A robot's arm turns on this hollow spindle, which carries 68 N of weight and a tilting moment of 15.6 N m. Take the lower face of its lower bearing as zero. Two angular-contact bearings, 60 × 78 × 10 mm, fill the heights 0–10 and 34–44, with a spacer between their inner rings; a ring screwed on from below, by four M3 screws on a 53 mm circle, must clamp these. From 42.3 to 55 mm the spindle passes a fixed plate, with a 73 mm hole from 44 up. The arm's first link sits at 60.5 mm on a 72 mm pilot, 1 mm deep, with six M4 screws on a 60 mm circle. A sleeve of up to 38 mm diameter turns inside, in a 35 × 47 × 7 bearing flush with the top. The air is clean and dry; 150 are made a year.

Stress doesn't size this part: 15.6 N m on a 60/43 mm tube gives 15,600 / 15,600 mm³ = 1 MPa. The threads and bearing seats do. A 43 mm bore clears the sleeve by 2.5 mm and leaves 8.5 mm of wall for the M3 threads.

It's turned from stainless 303 tube, which needs no coating that could spoil a fit. The journal is 60.01 mm, a light press for the inner rings. At 44 mm a 65 mm shoulder, only 0.5 mm high, touches the upper inner ring and nothing else.

The lower end stops 0.3 mm inside the bearing, so the clamping ring presses on the bearing and not on the spindle.

Above the shoulder the head grows to 71.96 mm. It centres the link, passes the fixed plate with 0.5 mm to spare, and has room for six M4 threads around the 47 mm seat, which is 7 mm deep.

CAD program (build123d, mm):

```python
"""Shoulder spindle."""

import math
from build123d import *

NIP = 0.3  # by so much a clamped bearing stands out of its seat
HOUSING_Z1 = 456
SPINDLE_D = 72
SPINDLE_Z0 = 412
SPINDLE_SCREW_R = 30
RING_SCREW_R = 26.5
PILOT = 1
L1_Z0 = 471.5
SPINDLE_Z1 = L1_Z0 + PILOT
THREAD = {2.5: 0.45, 3: 0.5, 4: 0.7, 5: 0.8, 6: 1.0}
TAP_DRILL = {2.5: 2.05, 3: 2.5, 4: 3.3, 5: 4.2, 6: 5.0}
BEARINGS = {"HK0608": (6, 10, 8), "688": (8, 16, 5), "626": (6, 19, 6), "708": (8, 22, 7), "71803": (17, 26, 5), "71804": (20, 32, 7), "6807": (35, 47, 7), "71812": (60, 78, 10)}
LEAD_IN = 0.4
TIGHT = 0.01
FLIP = Rot(180, 0, 0)


def polar(r, angle):
    return r * math.cos(math.radians(angle)), r * math.sin(math.radians(angle))


def ring_of(r, count, first=0):
    return [polar(r, first + 360 * k / count) for k in range(count)]


def from_above(points, z):
    return [Pos(x, y, z) for x, y in points]


def from_below(points, z):
    return [Pos(x, y, z) * FLIP for x, y in points]


def section(*corners):
    """Half section for a revolve about z, from corners (diameter, z) or (diameter, z, chamfer)."""
    points, flat = [], [Vector(c[0] / 2, 0, c[1]) for c in corners]
    for k, corner in enumerate(corners):
        near = flat[k - 1], flat[(k + 1) % len(flat)]
        points += [flat[k] + (p - flat[k]).normalized() * corner[2] for p in near] if len(corner) > 2 else [flat[k]]
    return Face(Wire.make_polygon(points))


def cut_round(*corners):
    add(Solid.revolve(section(*corners), 360, Axis.Z), mode=Mode.SUBTRACT)


def tapped_hole(size, depth):
    """Blind: the tap drill goes three pitches past the thread."""
    core, floor = TAP_DRILL[size], depth + 3 * THREAD[size]
    cut_round((0, 0), (size, 0), (size, -depth), (core, -depth), (core, -floor), (0, -floor - 0.3 * core))


journal, (_, seat, width) = BEARINGS["71812"][0] + TIGHT, BEARINGS["6807"]
height, collar, head = SPINDLE_Z1 - SPINDLE_Z0, HOUSING_Z1 - SPINDLE_Z0, SPINDLE_D - 0.04
with BuildPart() as spindle:
    revolve(section((43, NIP), (journal, NIP, LEAD_IN), (journal, collar), (65, collar), (65, collar + 0.5), (head, collar + 0.5), (head, height, LEAD_IN),
                    (seat, height, LEAD_IN), (seat, height - width), (43, height - width)), Axis.Z)
    with Locations(from_above(ring_of(SPINDLE_SCREW_R, 6, 30), height)):
        tapped_hole(4, 9.5)
    with Locations(from_below(ring_of(RING_SCREW_R, 4, 45), NIP)):
        tapped_hole(3, 8)

result = spindle.part
```
